Design the loose strip that locks a vise's cradle in its saddle. The cradle rolls ±45° about an axis; measure x along that axis from the cradle's centre, and r from it.

The cradle's front flank is a cone, from x=−50 at r58 to x=−54.2 at r75. A 3 mm radius at its root reaches out to r61.9. The saddle's wall is flat at x=−60, with an 8 mm radius into its floor at r78. A 45° lip overhangs the lane, from x=−60, r65 to x=−56.5, r61.5, and must stop the strip lifting. The wall ends 40 mm below the axis.

Four M6 screws with 4 mm dog points come square through the wall at r67, ±10° and ±31° from straight down. Each pushes 4.8 kN, or 8.5 kN when forced. At full roll one outer screw stands 4 mm past the cradle's edge. The strip must not creep along its arc. Oil and grit get in. Yearly need: 1,500.

The strip is a wedge bent round the roll axis: flat at the back for the screws, conical at 14° in front for the cradle. It spans r62 to r73 and ±48°. Going further out would run its heel into the wall's 8 mm root radius. The back lies 1 mm off the wall, and a 2 mm bevel at 45° meets the lip, which stops the strip when the cradle's flank drives it up.

That leaves it 7.5 mm thick at the bevel's foot and 5.3 mm at the outer edge. The screw past the cradle's edge bends it there. I estimate 600 MPa with a forced screw, so mild steel is out. I use 42CrMo4 plate bought hardened to about 30 HRC, yield around 750 MPa, which can still be milled and needs no heat treatment that could warp the arc. The estimate is to be tested.

Four pockets, 4.5 mm wide and 2 mm deep with countersunk mouths, take the dog points and keep the strip from creeping.

The part in CadQuery (millimetres):

```python
"""Roll gib.

The z axis is the roll axis and points along the brief's +x.
The back lies on z = 0, which is x = -59 in the vise; straight down is -y.
"""

from math import cos, radians, sin, tan
import cadquery as cq

flank = 14
root_r = 3
roll_way = (58, 75, 50, 78, 60, 8, 73)  # a wide root backs the front wall against its four screws
lip_root = 7
gib_gap, gib_pocket_h, gib_pocket_sink = 1, 2, 0.5
dog_hole_d = 4.5
roll_gib_arc, roll_screw_r, roll_screws = 48, 67, (-31, -10, 10, 31)


def polar(r, angle):
    return r * cos(radians(angle)), r * sin(radians(angle))


def flank_at(way, r):
    """Half width of a dovetail at radius r."""
    return way[2] + (r - way[0]) * tan(radians(flank))


# seen from below, where y points the other way
roll_pockets = [polar(roll_screw_r, 90 - a) for a in roll_screws]


def gib_size(way):
    """Inner and outer radius of a gib, where its back lies, and the bevel that bears on the lip."""
    return way[0] + root_r + 1, way[6], way[4] - gib_gap, lip_root - gib_gap - root_r - 1


way = roll_way
arc = roll_gib_arc
pockets = roll_pockets

inner, outer, back, bevel = gib_size(way)
strip = (
    cq.Workplane("XZ")
    .polyline([
        (inner, bevel),
        (inner + bevel, 0),
        (outer, 0),
        (outer, back - flank_at(way, outer)),
        (inner, back - flank_at(way, inner)),
    ])
    .close()
    .revolve(2 * arc, (0, 0), (0, 1))
    .rotate((0, 0, 0), (0, 0, 1), -90 - arc)
)

underside = cq.Workplane(cq.Plane(origin=(0, 0, 0), xDir=(1, 0, 0), normal=(0, 0, -1)))
result = (
    strip.copyWorkplane(underside)
    .pushPoints(pockets)
    .cskHole(dog_hole_d, dog_hole_d + 2 * gib_pocket_sink, 90, depth=gib_pocket_h)
)
```
